We need the fixed body of a sealed joint gear. An exoskeleton's six powered joints share one body: 600 a year.

Datum: the joint's axis, with z = 0 at the toothed ring's seat and the output toward −z.

- Toothed ring: 70 mm h7, twelve M3 on 62 mm from 15°.
- Limb plate: also on z = 0, bore 74 mm, six M4 on 81 mm from 30°, a 4 mm dowel at 41 mm radius and 0°.
- Output bearing: 66 mm outside, z = −32 to −24.
- Seal carrier: 82 mm across, six M3 on 73 mm from 30°, facing our end at z = −33. Its spigot enters our bearing bore as far as z = −32 and holds the bearing; the stop dowels pass through it in close holes, which support them.
- End stops on that face, at 37 mm radius: a 5 mm dowel at 0° for shoulders; for legs two at 168° and 192°, with an M4 between.
- Inside turn a ring 55 mm across, z = −24 to −22, and from there up to the toothed ring a cup 50.4 mm across.

The stops take blows of 130 N·m; the bearing takes 50 N·m of tilt. The body passes through a 91.5 mm hole.

Everything that matters here is round and must share one axis, so I turn it from 6061-T6 bar and drill the hole patterns afterwards.

A collar 3.5 mm high does two jobs: its bore centres the toothed ring and its outside, 73.98 mm, centres the limb plate. The flange is 90 mm across, enough for the M4 circle and still free in the 91.5 mm hole.

The bearing sits in a 66.01 mm bore against a shoulder at z = −24. Between flange and nose the body narrows to a 2.5 mm wall, which saves weight. A stop blow passes through that wall: 130,000 / (2π × 32.25² × 2.5) = 8 MPa, so it is ample. Toward the nose it widens again to 82 mm, because the carrier's screws and the stop dowels need the metal.

Both sets of stop holes are in every housing. One spare then fits any joint.

CAD program (CadQuery, mm):

```python
"""Gear housing."""

import math
import cadquery as cq

PITCH = {3: 0.5, 4: 0.7, 5: 0.8, 6: 1.0, 8: 1.25, 10: 1.5, 14: 1.0}  # coarse, but for M14
TIGHT, SLIP = 0.02, 0.02  # press fit of a dowel; play of a pilot or of a dowel's free end
LEAD = 0.5
DRIVE_D, NOSE_D, NOSE_Z = 90, 82, -33
PLATE_BORE = 74
SPLINE_D = 70
ROLLER_OD = 66
ROLLER_Z1 = -24
STOP_R = 37
STOP_DEPTH = 7
CLOCK_R = 41  # the limb plate's dowel, in line with the shoulder's stop dowel, sets how the body is turned on the plate

# radius, start angle, angle, count
MOUNT_HOLES = (81 / 2, 30, 360, 6)  # M4
SPLINE_HOLES = (62 / 2, 15, 360, 12)  # M3
RETAINER_HOLES = (73 / 2, 30, 360, 6)  # M3
STOP_SCREW = [(-STOP_R, 0)]  # M4
STOP_DOWELS = [(STOP_R * math.cos(math.radians(a)), STOP_R * math.sin(math.radians(a))) for a in (168, 192)]  # 5 mm

TOP = cq.Workplane("XY")
NOSE = cq.Workplane(cq.Plane(origin=(0, 0, NOSE_Z), xDir=(1, 0, 0), normal=(0, 0, -1)))


def tap(points, m, depth):
    return points.cboreHole(round(m - PITCH[m], 1), m, depth, depth + 3 * PITCH[m])


def dowel_hole(points, d, depth):
    """Blind and reamed, with the drill's depth beyond."""
    return points.cboreHole(d - 0.2, d - TIGHT, depth, depth + 1)


r, seat_r, collar = DRIVE_D / 2, (ROLLER_OD + 0.01) / 2, (PLATE_BORE - SLIP) / 2
spline_r, nose_r = (SPLINE_D + SLIP) / 2, NOSE_D / 2

housing = (
    cq.Workplane("XZ")
    .polyline([
        (28, -LEAD), (28 + LEAD, 0),
        (spline_r, 0),
        (spline_r, 3.5 - LEAD), (spline_r + LEAD, 3.5),
        (collar - LEAD, 3.5), (collar, 3.5 - LEAD),
        (collar, 0),
        (r - LEAD, 0), (r, -LEAD),
        (r, -10.5), (33.5, -11.5), (33.5, -15.5), (nose_r, -24.5),
        (nose_r, NOSE_Z + LEAD), (nose_r - LEAD, NOSE_Z),
        (seat_r + LEAD, NOSE_Z), (seat_r, NOSE_Z + LEAD),
        (seat_r, ROLLER_Z1), (31, ROLLER_Z1), (31, -10), (28, -10),
    ])
    .close()
    .revolve(360, (0, 0, 0), (0, 1, 0))
)
housing = tap(housing.copyWorkplane(TOP).polarArray(*SPLINE_HOLES), 3, 5.5)
housing = tap(housing.copyWorkplane(TOP).polarArray(*MOUNT_HOLES), 4, 7)
housing = tap(housing.copyWorkplane(NOSE).polarArray(*RETAINER_HOLES), 3, 7)
housing = dowel_hole(housing.copyWorkplane(NOSE).pushPoints([(STOP_R, 0), *STOP_DOWELS]), 5, STOP_DEPTH)
housing = tap(housing.copyWorkplane(NOSE).pushPoints(STOP_SCREW), 4, 7)
housing = dowel_hole(housing.copyWorkplane(TOP).pushPoints([(CLOCK_R, 0)]), 4, 6)

result = housing
```
